A wearer presses this key on the back of a prosthetic hand to work a small switch on the circuit board inside. Taking the board's top as datum, the switch is 1.6 mm high and closes within 0.25 mm; the cover has a round boss inside, 8.9 mm across, whose face is 3.2 mm up, with a 6.9 mm square opening with 2.6 mm corners and a slot 1.8 mm wide and 1.2 mm deep on the wrist side, while the cover's outer face lies about 9 mm up. The key must be found by touch, must not fall out or turn, and must protect the switch from hard presses; 200 hands a year need one each.

Silicone is soft to the touch, keeps its shape in a warm hand, and moulds in one piece with everything the key needs.

The stem is 6.5 mm square with 2.4 mm corners, 0.2 mm clear of the opening. Its crowned top slopes with the cover and ends about 9.8 mm above the board at its highest, just proud of the cover, so a finger finds it. An 8.5 mm round flange under the cover keeps it in, and a lug 1.6 mm wide in the slot stops it turning.

The underside is hollow, with a blunt post in the middle that ends 0.2 mm above the switch. Assembly scatter therefore doesn't hold the switch down. Round the post stands a skirt with a 0.8 mm wall, 0.6 mm above the board.

A press uses up 0.2 mm of play and closes the switch within the next 0.25 mm. From there the soft post gives. At 0.6 mm the skirt meets the board and the middle of the crown is level with the cover, so skirt and cover take most of a finger's hard push. The post, by then squeezed by at least 0.15 mm, still passes a part of it to the switch.

The model, in FreeCAD:

```python
"""Grey button."""

import math
import FreeCAD as App
import Part
from FreeCAD import Vector

RUN = 0.05
PALM = [(6.8, -27.5, 27.5, -27.5, 27.5, 2, 2, 0), (9.5, -27.6, 27.6, -27.5, 27.5, 2, 2, 0.7), (14.5, -31.3, 30.5, -27.6, 27.4, 2.2, 2.2, 8.5),
        (22.5, -36.4, 33, -27, 27, 2.6, 2.8, 10), (31, -39, 33.5, -25, 26.2, 3, 3.6, 8), (47, -41.6, 33, -21.5, 24.4, 3.4, 4, 11),
        (57, -42.7, 32.5, -19.8, 22.9, 3.6, 4, 13), (68, -43.8, 31.6, -18.2, 20.8, 3.7, 4, 6), (79, -45, 29.5, -16.4, 18, 3.8, 4, 0.5),
        (86, -44.6, 28, -14.6, 15.2, 3.8, 4.5, 0), (91, -44.4, 27.2, -11.5, 13, 3.8, 5, 0), (98, -44.2, 26.4, -6, 10.2, 3.8, 6, 0)]
SWELL_AT, SWELL_WAY, SWELL_WIDE = -43, (0.52, -0.85, 0), 17  # bearing on the section, direction, half width
BACK_X = -6  # centre line of the back
CREASES = {-1: [(-28.5, 23.8, 34), (-35, 17, 76)], 1: [(21, 24, 34), (21.5, 17, 76)]}  # the flanks fall from them at 45 degrees
KEYS, GREY_CORNER = {"grey": (49.5, 6.5)}, 2.4  # z, width
KEY_RIM = 1
KEY_SEAT = 18.2
BOARD_Y = 14
BOARD_T = 1
SWITCH_H, KEY_PLAY, KEY_TRAVEL, KEY_LUG = 1.6, 0.2, 0.6, (1.6, 1)  # B3U-1000P, which closes within 0.25


def block(x0, x1, y0, y1, z0, z1):
    return Part.makeBox(x1 - x0, y1 - y0, z1 - z0, Vector(x0, y0, z0))


def turned(profile):
    """A solid of revolution about z through (r, z) corners."""
    points = [Vector(r, 0, z) for r, z in profile]
    return Part.Face(Part.makePolygon(points + points[:1])).revolve(Vector(0, 0, 0), Vector(0, 0, 1), 360)


def between(rows, s):
    """The row at s, on curves that pass through the rows and never overshoot them."""
    stops = [r[0] for r in rows]
    rates = [[(v - u) / (t1 - t0) for u, v in zip(a, b)] for a, b, t0, t1 in zip(rows, rows[1:], stops, stops[1:])]
    slopes = [rates[0], *([2 * p * q / (p + q) if p * q > 0 else 0 for p, q in zip(a, b)] for a, b in zip(rates, rates[1:])), rates[-1]]
    k = sum(s > t for t in stops[1:-1])
    h = stops[k + 1] - stops[k]
    t = (s - stops[k]) / h
    return [(1 + 2 * t) * (1 - t) ** 2 * a + t * (1 - t) ** 2 * h * p + t * t * (3 - 2 * t) * b + t * t * (t - 1) * h * q
            for a, b, p, q in zip(rows[k], rows[k + 1], slopes[k], slopes[k + 1])]


def squarish(degrees, n):
    """A point of the unit superellipse: n = 2 is round, 6 nearly square."""
    c, s = math.cos(math.radians(degrees)), math.sin(math.radians(degrees))
    r = (abs(c) ** n + abs(s) ** n) ** (-1 / n)
    return r * c, r * s


def palm_point(z, degrees):
    _, x0, x1, y0, y1, n_palm, n_back, swell = between(PALM, z)

    def plain(a):
        back = (1 + math.tanh(3 * math.sin(math.radians(a)))) / 2
        u, v = squarish(a, n_palm + (n_back - n_palm) * back)
        return Vector((x0 + x1) / 2 + (x1 - x0) / 2 * u, (y0 + y1) / 2 + (y1 - y0) / 2 * v, z)

    at = plain(degrees)
    return at + Vector(*SWELL_WAY) * (swell * math.exp(-((at - plain(SWELL_AT)).Length / SWELL_WIDE) ** 2))


def palm_normal(z, degrees):
    at = palm_point(z, degrees)
    return (palm_point(z, degrees + 0.1) - at).cross(palm_point(z + 0.1, degrees) - at).normalize()


def flank(side):
    """Origin and normal of the back's bevelled flank on that side."""
    a, b = [Vector(*p) for p in CREASES[side]]
    return a, (b - a).cross(Vector(1, -side, 0)).normalize()


def on_skin(x, z, side=-1):
    """Point and outward normal of the palm (-1) or the back (1) at x, z."""
    low, high = 0, 180
    for _ in range(16):
        mid = (low + high) / 2
        low, high = (mid, high) if palm_point(z, side * mid).x > x else (low, mid)
    at, normal = palm_point(z, side * low), palm_normal(z, side * low)
    for origin, z_dir in map(flank, (-1, 1)):
        over = (at - origin).dot(z_dir)
        if over > 0:
            at, normal = at - Vector(0, over / z_dir.y, 0), z_dir
    return at, normal


def key_form(name):
    """A key's outside and its hollow; z = 0 is the board. It has play between cover and switch, and its skirt meets the board when it is pressed home."""
    z, d = KEYS[name]
    seat = KEY_SEAT - RUN - BOARD_Y - BOARD_T
    at, normal = on_skin(BACK_X, z, 1)

    outside = block(-d / 2, d / 2, -d / 2, d / 2, KEY_TRAVEL, KEY_TRAVEL + 14)
    corners = [e for e in outside.Edges if abs(e.Length - 14) < 1e-6]
    outside = outside.makeFillet(GREY_CORNER, corners)

    crown = Part.makeSphere(3 * d)  # slightly proud of the cover
    crown.rotate(Vector(0, 0, 0), Vector(1, 0, 0), 90)
    crown.translate(Vector(0, 0, at.y - BOARD_Y - BOARD_T) + Vector(0, normal.z, normal.y) * (0.6 - 3 * d))
    outside = outside.common(crown)

    rim = Part.makeCylinder(d / 2 + KEY_RIM, seat - KEY_TRAVEL, Vector(0, 0, KEY_TRAVEL))
    lug = block(-KEY_LUG[0] / 2, KEY_LUG[0] / 2, 0.2 - d / 2 - KEY_RIM, 0, 1, seat + KEY_LUG[1])  # clocks the key in the cover
    outside = outside.fuse(rim).fuse(lug).removeSplitter()

    skirt = d / 2 + KEY_RIM - 0.8
    return outside, turned([(0, -1), (skirt, -1), (skirt, seat - 0.8), (1.3, seat - 0.8), (1, SWITCH_H + KEY_PLAY), (0, SWITCH_H + KEY_PLAY)])


name = "grey"

outside, hollow = key_form(name)
key = outside.cut(hollow).removeSplitter()

result = key
Part.show(result)
```
